- Hood over the electronics of a six-armed drone that works in spray and sun.
- Heights count from the arms' axes, distances from the drone's centre.
- It is screwed to six posts at 0°, 60° … Their faces lie 162 mm out at height 13, lean inward by 3° and have M4 threads.
- Six 36 mm tubes leave at 30°, 90° … Each wears a foam cuff 44.8 mm wide, which wants 1.4 mm of squeeze on each side.
- The base plate's top is at −24. A foam strip on it, 6 mm high, reaches 165.5 mm out at the flats and wants 1.5 mm of squeeze.
- Inside: a top plate, 159 mm to its flats, at height 26; a 150 × 92 mm tray at 43; a module 46 × 73 mm reaching 61.
- The hood must lift off upward with the arms in place. A dish antenna, 155 mm across, stands above the arm at 270°, 207 mm out, and overhangs the hood; it is unscrewed first.
- 100 a year, with at most €2,000 for tooling.

A hundred hoods a year won't pay for an injection mould, so this is gloss black ASA sheet, vacuum-formed on one mould. ASA stands up to sunlight. The wall is 2 mm.

The sides lean 3°, which matches the posts and lets the hood off its mould. Every level above is smaller than the one below, so nothing undercuts. It is 120 mm high on a base 332 mm across the flats. The draw stretches about 950 cm² of sheet to some 1,700 cm², which thins it to little more than half, so the hood is formed from 4 mm sheet: that leaves about 2.2 mm on average. Above the sides it steps in over two shoulders to an arched top, well clear of the tallest module.

Six notches, 42 mm wide, are routed open to the rim. The hood therefore drops straight over the arms and squeezes each cuff by 1.4 mm a side. The rim ends 0.5 mm below the base plate's top, with its inside 164 mm out, which gives the foam strip its 1.5 mm. The six 4.5 mm screw holes are drilled in a jig.

The model, in CadQuery:

```python
"""Canopy; z counts from the ground, and the arms' axes lie at z = 752."""

import math
import cadquery as cq

CLEAR = {3: 3.4, 4: 4.5, 5: 5.5, 6: 6.6}
ARM_Z = 752
ARM_ANGLES, FACE_ANGLES = range(30, 360, 60), range(0, 360, 60)
PLATE_T = 2.5
HALF_GAP = 24
UNDER_Z = ARM_Z - HALF_GAP - PLATE_T
CANOPY_Z, CANOPY_T, CANOPY_FLAT, CANOPY_CORNER, CANOPY_DRAFT = UNDER_Z + 2, 2, 166, 182, 3
CANOPY_WIDE, CANOPY_SQUARE = (CANOPY_CORNER - 1) / CANOPY_FLAT, 40
CANOPY_WALL = [(CANOPY_Z + h, CANOPY_FLAT - h * math.tan(math.radians(CANOPY_DRAFT))) for h in (0, 21, 42, 48)]
CANOPY = [
    *[(z, z, z, flat, flat * CANOPY_WIDE, CANOPY_SQUARE) for z, flat in CANOPY_WALL],
    (790, 784, 780, 162.5, 177.5, 40), (796, 787, 782, 162, 172, 38), (798, 789, 784, 161.5, 157, 32),  # the lower shoulder
    (803, 791, 786, 161, 151, 28), (816, 797, 796, 159, 147, 24),  # the riser
    (822, 799, 799, 158, 141, 22), (824, 801, 801, 157, 123, 18),  # the upper shoulder
    (829, 803, 804, 156, 116, 14), (839, 808, 810, 152, 104, 10), (844, 815, 817, 138, 84, 8),  # the hood
    (846, 830, 831, 98, 56, 6), (847, 842, 842, 55, 30, 5), (847.5, 847.5, 847.5, 14, 8, 5),
]
CANOPY_CREST = 0.2  # of a level's half length, ahead of its middle
NOTCH_R, CANOPY_SCREW_Z = 21, 765
Z = cq.Vector(0, 0, 1)


def turn(angle):
    return cq.Location((0, 0, 0), (0, 0, 1), angle)


def polar(r, angle):
    x, y, _ = (turn(angle) * cq.Location((r, 0, 0))).toTuple()[0]
    return x, y


def hole(at, way, d, depth):
    """A hole from that point along way, with a flat floor."""
    return cq.Workplane(cq.Plane(at, None, way)).circle(d / 2).extrude(depth)


def canopy_levels(count=64):
    """Levels at even steps, on curves through the given ones that never overshoot them."""
    steps = [math.hypot(b[0] - a[0], b[4] - a[4]) for a, b in zip(CANOPY, CANOPY[1:])]
    rates = [[(v - u) / h for u, v in zip(a, b)] for a, b, h in zip(CANOPY, CANOPY[1:], steps)]
    slopes = [rates[0], *([2 * p * q / (p + q) if p * q > 0 else 0 for p, q in zip(a, b)] for a, b in zip(rates, rates[1:])), rates[-1]]
    for i in range(count):
        s, k = i * sum(steps) / (count - 1), 0
        while k < len(steps) - 1 and s > steps[k]:
            s, k = s - steps[k], k + 1
        t, h = s / steps[k], steps[k]
        yield [(1 + 2 * t) * (1 - t) ** 2 * a + t * (1 - t) ** 2 * h * p + t * t * (3 - 2 * t) * b + t * t * (t - 1) * h * q for a, b, p, q in zip(CANOPY[k], CANOPY[k + 1], slopes[k], slopes[k + 1])]


def canopy_ring(crest, nose, tail, length, width, square, count=60):
    """Points round one level: a hexagon with blunt corners, the rounder the less square."""
    sides = [(a, CANOPY_FLAT) for a in FACE_ANGLES] + [(a, CANOPY_CORNER) for a in ARM_ANGLES]
    reach = lambda t: sum((max(math.cos(math.radians(t - a)), 0) / far) ** square for a, far in sides) ** (-1 / square)
    flat = [polar(reach(t), t) for t in (360 * k / count for k in range(count))]
    fall = lambda u: (crest - nose) * ((u - CANOPY_CREST) / (1 - CANOPY_CREST)) ** 2 if u > CANOPY_CREST else (crest - tail) * ((u - CANOPY_CREST) / (1 + CANOPY_CREST)) ** 2
    return [cq.Vector(x * length / reach(0), y * width / reach(90), crest - fall(x / reach(0))) for x, y in flat]


def canopy_body(wall=0):
    """The canopy's outside, or the room inside that wall, which runs a little past the rim."""
    rings = [canopy_ring(*level) for level in canopy_levels()]
    last, count = len(rings) - 1, len(rings[0])
    outward = lambda i, k: (rings[i][(k + 1) % count] - rings[i][k - 1]).cross(rings[min(i + 1, last)][k] - rings[max(i - 1, 0)][k]).normalized()
    rings = [[p - (outward(i, k) if i < last else Z) * wall for k, p in enumerate(ring)] for i, ring in enumerate(rings)]
    rings[0] = [p + (p - q) * ((p.z - CANOPY_Z + wall) / (q.z - p.z)) for p, q in zip(rings[0], rings[1])]
    return cq.Solid.makeLoft([
        cq.Wire.assembleEdges([cq.Edge.makeSpline(ring, periodic=True, parameters=list(range(count + 1)))])
        for ring in rings
    ])


CANOPY_SEAT = cq.Location(
    (CANOPY_FLAT - (CANOPY_SCREW_Z - CANOPY_Z) * math.tan(math.radians(CANOPY_DRAFT)), 0, CANOPY_SCREW_Z),
    (0, 1, 0),
    90 - CANOPY_DRAFT,
)
CANOPY_SCREWS = [cq.Plane(turn(a) * CANOPY_SEAT) for a in FACE_ANGLES]

notches = [
    cq.Workplane(cq.Plane((*polar(CANOPY_FLAT - 16, a), ARM_Z), (*polar(1, a + 90), 0), (*polar(1, a), 0)))
    .center(0, -HALF_GAP)
    .slot2D(2 * HALF_GAP + 2 * NOTCH_R, 2 * NOTCH_R, 90)
    .extrude(40)
    .val()
    for a in ARM_ANGLES
]

canopy = (
    cq.Workplane(obj=canopy_body())
    .cut(cq.Workplane(obj=canopy_body(CANOPY_T)))
    .cut(cq.Workplane().newObject(notches))
)
for screw in CANOPY_SCREWS:
    canopy = canopy.cut(hole(screw.toWorldCoords((0, 0, 2)), screw.zDir * -1, CLEAR[4], 6))

result = canopy
```
